Each of the four outriggers of a robot stand is an upright steel leg on a flat steel foot. Design the stiffener between them.

Take the corner where the leg's outer face meets the foot's top as datum, in the middle of the width.

- Leg: 148 wide, 258 high, 25 thick. Four sunk screw heads lie in its outer face at height 223, in pockets 26 across, at 28 and 57 each side of the middle. They must stay reachable.
- Foot: extends 107 from the leg, 180 wide, 25 thick. The leg stands on it and is fillet welded to it along the datum corner. Two M24 floor anchors stand 60 out, 52 each side of the middle, and need room for a socket.
- Worst load per outrigger: 22 kN down or 10 kN up, in an emergency stop.

Four per stand, 1,200 a year. Shop floor, painted.

With 22 kN at its outer edge, the foot alone would bend at the leg with 22,000 x 107 = 2.35 kN m. On 180 x 25 mm that is 125 MPa, and the foot would lift at its end. An upright rib in the middle brings a section 243 mm high and 20 thick to the same place, at about 12 MPa.

S235 plate, laser cut, welds straight to leg and foot and needs no tool.

The rib reaches to the end of the 107 mm of foot and to the top of the 258 mm of leg. Its outer edge is 40 high, then slopes to a top 27 wide, which saves plate where the moment is small.

Its thickness comes from the screw pockets. Their edges begin 15 mm from the middle, so 20 mm of plate leaves 5 mm each side for the weld. The anchors' centres are 42 mm from its faces, enough for a socket.

The rib's inner corner is cut off at 45 degrees, 15 mm each way, to pass over the weld between leg and foot. A square corner would ride on that weld: with the rib against the leg, it would stand off the foot by the weld's full height. The cut takes 15 mm from the section at the leg, which leaves the 243 mm.

The model, in build123d:

```python
"""Gusset."""

import math
from build123d import *

X = Vector(1, 0, 0)
Z = Vector(0, 0, 1)
ORIGIN = Vector(0, 0, 0)
PITCH = {3: 0.5, 4: 0.7, 5: 0.8, 6: 1, 8: 1.25, 10: 1.5, 12: 1.75, 14: 1.5, 16: 2, 24: 3}       # coarse threads, but M14 is fine
DRILL_POINT = 118
LEAD_IN = 0.8                   # chamfer of milled seats


def facing(point, way, turn=0):
    """The plane through a point that looks along a way, turned about it."""
    way = Vector(way).normalized()
    across = Z if abs(way.X) > 0.9 else X
    across = (across - way * across.dot(way)).normalized()
    return Plane(Vector(point), across.rotate(Axis(ORIGIN, way), turn), way)


def at(point, way=Z, turn=0):
    return facing(point, way, turn).location


GUSSET, GUSSET_T = [(15, 0), (107, 0), (107, 40), (27, 258), (0, 258), (0, 15)], 20      # the inner corner is cut off to clear the weld between leg and foot


def outline(corners, plane=Plane.XY):
    """A sketch through corners (u, v) or (u, v, radius)."""
    points = [corner[:2] for corner in corners]
    area = sum(a[0] * b[1] - b[0] * a[1] for a, b in zip(points, points[1:] + points[:1]))
    with BuildSketch(plane) as sketch:
        Polygon(*(points if area > 0 else points[::-1]), align=None)
        for u, v, radius in (corner for corner in corners if len(corner) == 3):
            fillet(sketch.vertices().sort_by_distance((u, v, 0))[0], radius)
    return sketch.sketch


def side_view(y):
    """The plane at y on which (u, v) are x and z; it looks toward -y."""
    return Plane.XZ.offset(-y)


def slab(corners, plane, thickness, mode=Mode.ADD, taper=0):
    extrude(outline(corners, plane), thickness, dir=plane.z_dir, taper=taper, mode=mode)


def turned(section, centre=ORIGIN, way=Z, mode=Mode.ADD, angles=(0, 360)):
    """Revolves a section of (radius, length) corners about an axis."""
    end = facing(centre, way, angles[0])
    revolve(outline(section, Plane(end.origin, end.x_dir, -end.y_dir)), Axis(end.origin, end.z_dir), angles[1] - angles[0], mode=mode)


def pilot_depth(cut):
    """How deep the drill goes."""
    return cut.depth + {"tap": 3 * PITCH.get(cut.d, 0), "ream": cut.through}.get(cut.kind, 0)


def pilot_size(cut):
    return round(cut.d - {"tap": PITCH.get(cut.d, 0), "ream": 0.2}.get(cut.kind, 0), 2)


def cutter(cut):
    """What one hole or seat takes away, under z = 0."""
    r, core = cut.d / 2, cut.inner / 2
    section = [(core, 0), *([(r + LEAD_IN, 0), (r, -LEAD_IN)] if cut.kind == "seat" else [(r, 0)]), (r, -cut.depth)]
    if cut.through or cut.kind in ("seat", "recess"):
        section.append((core, -cut.depth))
    else:
        small, deep = pilot_size(cut) / 2, pilot_depth(cut)
        section += [(small, -cut.depth)] * (small < r) + [(small, -deep)] * (deep > cut.depth) + [(0, -deep - small / math.tan(math.radians(DRILL_POINT / 2)))]
    with BuildPart() as tool:
        turned(section)
    return tool.part


def machine(cuts):
    """Seats and recesses first, then all holes."""
    for kinds in (("seat", "recess"), ("hole", "blind", "ream", "tap")):
        tools = [at(spot, cut.out) * tool for cut in cuts.values() if cut.kind in kinds for tool in [cutter(cut)] for spot in cut.spots]
        if tools:
            add(tools, mode=Mode.SUBTRACT)


corners = GUSSET
thickness = GUSSET_T
cuts = None
plane = side_view(GUSSET_T / 2)
window = None

with BuildPart() as piece:
    slab(corners, plane, thickness)
    if window:
        slab(window, plane, thickness, Mode.SUBTRACT)
    machine(cuts or {})

result = piece.part
```
